Inside a robot's elbow a 400 W motor drives the forearm's rotation through a toothed belt. This part holds the motor and lets the fitter tension the belt.

- Datum: the driven axis. The motor's axis lies parallel to it, nominally 58.6 mm away.
- Motor: 60 mm square flange, 50 mm pilot 3 high, four 5.5 mm holes on a 70 mm circle, 1.7 kg. Its pulley begins 6 mm in front of the flange.
- Support: four posts for M5 screws, 24 mm toward the motor and 4 mm beyond the datum, each 48 mm to either side.
- Belt adjustment: at least 2 mm each way.
- Peak belt force 132 N.
- Five cables in a 34 mm sleeve come out along the driven axis and need a free way past.
- Dry, closed housing. Yearly need: 200.

A flat plate does all of this, so it is laser-cut from S235, tapped and zinc plated. The pulley leaves 6 mm in front of the motor's flange. A 5 mm plate fits with 1 mm to spare and still gives the M5 motor screws a full diameter of thread.

The outline is a fork. The motor sits on the closed end, in a 50.3 mm hole that clears its pilot. Two arms run past the driven axis to the posts. The gap between them is 48 mm wide, so the cables from the 34 mm sleeve pass freely.

Each post has a slot 10.5 x 5.5 mm along the line of centres. The plate slides 2.5 mm either way, and the four M5 screws then clamp it. Between the motor's hole and the gap about 11 mm of steel remains, which is plenty for a 132 N belt force. Corners have radii of 4 to 12 mm.

The model, in build123d:

```python
"""J4 motor plate, for the forearm's rotation.

The origin is the motor's axis, and the driven axis stands at x = 58.6. The motor's flange bears on z = 0, the posts on z = 5.
"""

import math
from collections import namedtuple
from build123d import *

X, Y, Z = Vector(1, 0, 0), Vector(0, 1, 0), Vector(0, 0, 1)
CUT = Mode.SUBTRACT
PITCH = {3: 0.5, 4: 0.7, 5: 0.8, 6: 1, 8: 1.25, 10: 1.5, 12: 1.75, 16: 2, 18.5: 0.5, 20: 1, 24: 1}  # over M16 they are fine threads
CLEAR = {3: 3.4, 4: 4.5, 5: 5.5, 6: 6.6, 8: 9, 10: 11, 12: 13.5, 16: 18}
LEAD = 0.8  # lead-in chamfer of seats
Hole = namedtuple("Hole", "kind at way d depth head sunk", defaults=(0, 0))


def tapped(spots, way, m, depth, head=0, sunk=0):
    return [Hole("tap", Vector(p), way, m, depth, head, sunk) for p in spots]


def facing(at, way):
    """The plane through a point that looks along a direction."""
    return Plane(at, x_dir=Y if abs(way.X) > 0.999 else X - way * way.X, z_dir=way)


def polar(r, degrees):
    return r * math.cos(math.radians(degrees)), r * math.sin(math.radians(degrees))


def circle_of(plane, count, pcd, start=0, z=0):
    return [plane.from_local_coords((*polar(pcd / 2, start + 360 * k / count), z)) for k in range(count)]


def stepped(start, *steps):
    """Corners (r, z) of a row of cylinders, each given as (diameter, where it ends)."""
    starts = [start, *(end for _, end in steps)]
    return [p for (d, end), begin in zip(steps, starts) for p in ((d / 2, begin), (d / 2, end))]


def ring(outer, inner=None, edge=0.5):
    """The half section between two rows of corners, with its outside corners chamfered."""
    corners = outer + (inner or [(0, outer[0][1]), (0, outer[-1][1])])[::-1]
    points = []
    for a, b, c in zip(corners[-1:] + corners, corners, corners[1:] + corners[:1]):
        back, on = Vector(a) - Vector(b), Vector(c) - Vector(b)
        if edge and b[0] and on.normalized().cross(back.normalized()).Z > 0.95 and min(back.length, on.length) > 2 * edge:
            points += [tuple(Vector(b) + way.normalized() * edge)[:2] for way in (back, on)]
        else:
            points.append(b)
    return points


def outline(points, plane=Plane.XY):
    """A face from corners (u, v) or (u, v, radius)."""
    face = Face(Wire.make_polygon([p[:2] for p in points]))
    for p in points:
        if len(p) > 2:
            face = face.fillet_2d(p[2], [min(face.vertices(), key=lambda v: (Vector(v) - Vector(p[:2])).length)])
    return plane * (face if face.normal_at().Z > 0 else -face)


def spun(profile, plane=Plane.XY):
    """A half section (r, z) revolved about the normal of a plane."""
    return plane * Solid.revolve(outline(profile, Plane.XZ), 360, Axis.Z)


def tap_drill(m):
    return round(m - PITCH[m] + 0.01, 1)


def ream_drill(d):
    return round(d - (0.2 if d <= 13 else 0.5), 1)


def cutters(holes):
    """What the holes take away; threads are plain, at the major diameter."""
    solids = []
    for h in holes:
        wall = stepped(0, (h.d, h.depth))
        if h.kind == "tap":
            wall += stepped(h.depth, (tap_drill(h.d), h.depth + 2.5 * PITCH[h.d]))
        if h.kind == "ream":
            wall += stepped(h.depth, (ream_drill(h.d), h.depth + 0.5))
        if h.kind == "seat":
            wall = [(h.d / 2 + LEAD, 0), (h.d / 2, LEAD), wall[1]]
        if h.head:
            wall = stepped(-h.sunk, (h.head, 0)) + wall
        solids.append(spun(ring(wall, edge=0), facing(h.at, h.way)))
    return solids


Servo = namedtuple("Servo", "frame flange body cap_d cap pilot pilot_h pcd m shaft_d shaft key end_m")
SERVO_400 = Servo(60, 7, 100, 54, 25, 50, 3, 70, 5, 11, 25, 4, 4)
SERVO_200 = SERVO_400._replace(body=80)
J4_CENTRES = 58.6


def motor_spots(servo, plane=Plane.XY, z=0):
    return circle_of(plane, 4, servo.pcd, 45, z)


PILLAR_SPOTS = [(u, v) for u in (-24, 4) for v in (-48, 48)]
MOTOR_PLATE_T = 5
MOTOR_PLATE_THREADS = tapped(motor_spots(SERVO_200, z=MOTOR_PLATE_T), -Z, SERVO_200.m, MOTOR_PLATE_T + 2)
J4_PLATE_SHAPE = [(-32, -33, 4), (14, -33, 6), (22, -57, 4), (74, -57, 4), (74, -24, 4), (36, -24, 12), (36, 24, 12), (74, 24, 4), (74, 57, 4), (22, 57, 4),
                  (14, 33, 6), (-32, 33, 4)]
J4_PLATE_SLOTS = [(u + J4_CENTRES, v) for u, v in PILLAR_SPOTS]
BELT_TRAVEL = 5
shape = J4_PLATE_SHAPE
slots = J4_PLATE_SLOTS
m = 5

with BuildPart() as piece:
    with BuildSketch():
        add(outline(shape))
        Circle(SERVO_200.pilot / 2 + 0.15, mode=CUT)
        with Locations(slots):
            SlotOverall(CLEAR[m] + BELT_TRAVEL, CLEAR[m], mode=CUT)
    extrude(amount=MOTOR_PLATE_T)
    add(cutters(MOTOR_PLATE_THREADS), mode=CUT)

result = piece.part
```
